The rotor core of a ten-pole servo motor is a stack 38 mm long, made from identical sheets.

- Shaft: a straight-knurled seat, 16.08 mm over the crests, on which the finished stack is pressed.
- Magnets: ten, evenly spaced, each 7.5 mm wide and 2.9 thick with a flat underside, bonded by 0.05 mm of adhesive.
- The rotor is 31.2 mm across, including a 0.2 mm band over the magnets.
- Peak torque 3.81 N m, top speed 5000 rpm.
- The sheets must stay in register while they are bonded to each other.
- 1,520,000 sheets a year, 76 to a motor. The press frees one piece a stroke.

Working inward from the band, 15.6 less 0.2, 2.9 and 0.05 puts the magnets' flats 12.45 mm from the axis. The sheet is a ten-sided ring with a 16 mm bore, stamped from 0.5 mm M400-50A that is bought with bonding varnish on both faces.

Between the flats stand ribs 0.6 mm high. They place each magnet with 0.1 mm of play, so nobody needs a spacing jig, and they are low enough to leak little flux from one magnet to the next.

Two 2 mm holes take stacking pins during baking. On a 20.4 mm circle, under the middle of opposite flats, they leave about 1.2 mm of steel towards both bore and flat. Bore, holes and outline are cut in one stroke of a compound die. That suits the press, and keeps the magnets concentric with the shaft.

The part in build123d (millimetres):

```python
"""Rotor lamination."""

import math
from build123d import *

CORE_BORE = 16
POLES = 10
SHEET = 0.5
PUNCH_R = 0.25
CORE_FLAT = 12.45
MAGNET_W = 7.5
MAGNET_PLAY = 0.1
CORE_RIB = 0.6
STACKING_HOLE, STACKING_CIRCLE = 2, 20.4  # two pins hold the sheets in register while they are bonded


def polar(radius, angle):
    return radius * math.cos(math.radians(angle)), radius * math.sin(math.radians(angle))


def turned(point, angle):
    (c, s), (x, y) = polar(1, angle), point[:2]
    return (x * c - y * s, x * s + y * c, *point[2:])


def around(points, count):
    """The points, repeated count times round the axis."""
    return [turned(p, 360 * k / count) for k in range(count) for p in points]


def outline(points, plane=Plane.XY):
    """A polygon; a third number rounds that corner."""
    with BuildSketch(plane) as sketch:
        Polygon(*[p[:2] for p in points], align=None)
        for radius in {p[2] for p in points if len(p) > 2}:
            corners = [Vector(*p[:2]) for p in points if p[2:] == (radius,)]
            fillet([v for v in sketch.vertices() if any((Vector(v) - c).length < 1e-6 for c in corners)], radius)
    return sketch.sketch


def rotor_outline():
    """Ten flats for the magnets, with a rib between each two."""
    half = (MAGNET_W + MAGNET_PLAY) / 2
    return around([(CORE_FLAT + CORE_RIB, -half, PUNCH_R), (CORE_FLAT, -half), (CORE_FLAT, half), (CORE_FLAT + CORE_RIB, half, PUNCH_R)], POLES)


with BuildPart() as sheet:
    extrude(outline(rotor_outline()), amount=SHEET)
    Hole(CORE_BORE / 2)
    with PolarLocations(STACKING_CIRCLE / 2, 2):
        Hole(STACKING_HOLE / 2)

result = sheet.part
```
